Two side plates hang a tool from a robot's wrist. The front one is driven; please design the rear one, which only supports. We need 400 a year.

Datum is the roll axis at the plate's inner face. The wrist drive's end is 0.6 mm away, with a ball bearing of 17 × 23 × 4 mm flush in it. The bearing takes about 160 N sideways and must stay free lengthwise. In the drive's middle, cables bulge to 4.3 mm from the inner face, within 12 mm across.

The tool block, 56 mm wide and 10 thick, ends 72 mm below the axis. It has M4 threads 67 mm below, 20 either side.

The pitch axis lies 33 mm inside the inner face. Above it, stay within 49 mm of that axis, or the plate strikes the forearm. When the wrist is pitched and rolled, the forearm's ears pass close by: no wider than 51 mm at 20 mm below the roll axis, and 57 elsewhere.

The forearm sets the outline. A plate with a round top of 28 mm radius and 5.5 mm thickness reaches 47.7 mm from the pitch axis, inside the 49 allowed. Straight sides at 56 mm would strike the ears, so a shallow waist of 150 mm radius narrows it to 50 mm where they pass.

A 17 mm spigot grows from the inner face and slides in the bearing. The small boss at its root stops 0.3 mm short of the inner ring, so the bearing isn't loaded lengthwise. A 13 mm blind bore clears the cables and leaves 2.5 mm of closed skin outside.

Plate and spigot are milled from one piece of 7075-T6, since the spigot's wall is only 2 mm. Two countersunk M4 screws join it to the tool block. Anodised.

The part in FreeCAD (millimetres):

```python
"""Yoke rear plate."""

import FreeCAD as App
import Part
from FreeCAD import Vector

CLEAR = {2: 2.4, 2.5: 2.9, 3: 3.4, 4: 4.5, 5: 5.5, 6: 6.6, 8: 9}
SLIP = 0.04
IDLER_FLOAT = 0.3  # the crossed roller bearing locates a joint, and its idler bearing slides on the hub
LEAD = 0.5  # lead-in chamfer of seats and pilots
SINK = 0.2  # countersunk heads lie this far under the face
FLANGE_AT = 72
YOKE_W = 56
YOKE_T = 5.5
TOOL_T = 10
YOKE_SCREWS = 40
YOKE_WAIST = (50, 20, 150)  # the plates pass the forearm's ears there when the wrist is both pitched and rolled: width, below the axis, radius

SMALL_IDLER = (17, 23, 4)  # bearing: bore, outside, width
Z = Vector(0, 0, 1)


def spigot(d, height):
    """Points along -z from the origin."""
    r = (d - SLIP) / 2
    body = Part.makeCylinder(r, height - LEAD, Vector(0, 0, 0), -Z)
    tip = Part.makeCone(r, r - LEAD, LEAD, Vector(0, 0, LEAD - height), -Z)
    return body.fuse(tip)


def countersunk(point, m, depth):
    top = 2.24 * m + 2 * SINK
    sink = (top - CLEAR[m]) / 2
    hole = Part.makeCylinder(CLEAR[m] / 2, depth, point, -Z)
    return hole.fuse(Part.makeCone(top / 2, CLEAR[m] / 2, sink, point, -Z))


YOKE_HOLES = [Vector(s * YOKE_SCREWS / 2, TOOL_T / 2 - FLANGE_AT, YOKE_T) for s in (-1, 1)]
YOKE_GAP = 0.6  # between the module's cap and the rear plate


def yoke_plate():
    """z = 0 is the inner face; the hand hangs toward -y."""
    waist, below, r = YOKE_WAIST
    w = YOKE_W / 2
    left, right = Vector(-w, 0, 0), Vector(w, 0, 0)
    sides = Part.makePolygon([left, Vector(-w, -FLANGE_AT, 0), Vector(w, -FLANGE_AT, 0), right])
    top = Part.Arc(right, Vector(0, w, 0), left).toShape()
    plate = Part.Face(Part.Wire(sides.Edges + [top])).extrude(Vector(0, 0, YOKE_T))
    side = Part.makeCylinder(r, YOKE_T + 2, Vector(waist / 2 + r, -below, -1))
    plate = plate.cut(side).cut(side.mirror(Vector(0, 0, 0), Vector(1, 0, 0)))
    for point in YOKE_HOLES:
        plate = plate.cut(countersunk(point, 4, YOKE_T))
    return plate


boss = Part.makeCylinder((SMALL_IDLER[0] + 1.8) / 2, YOKE_GAP - IDLER_FLOAT, Vector(0, 0, 0), -Z)
hub = spigot(SMALL_IDLER[0] + SLIP - 0.01, YOKE_GAP + SMALL_IDLER[2])
plate = yoke_plate().multiFuse([boss, hub]).removeSplitter()
plate = plate.cut(Part.makeCylinder((SMALL_IDLER[0] - 4) / 2, 10, Vector(0, 0, 3), -Z))  # clears the cables in the drive's middle

result = plate.removeSplitter()
Part.show(result)
```
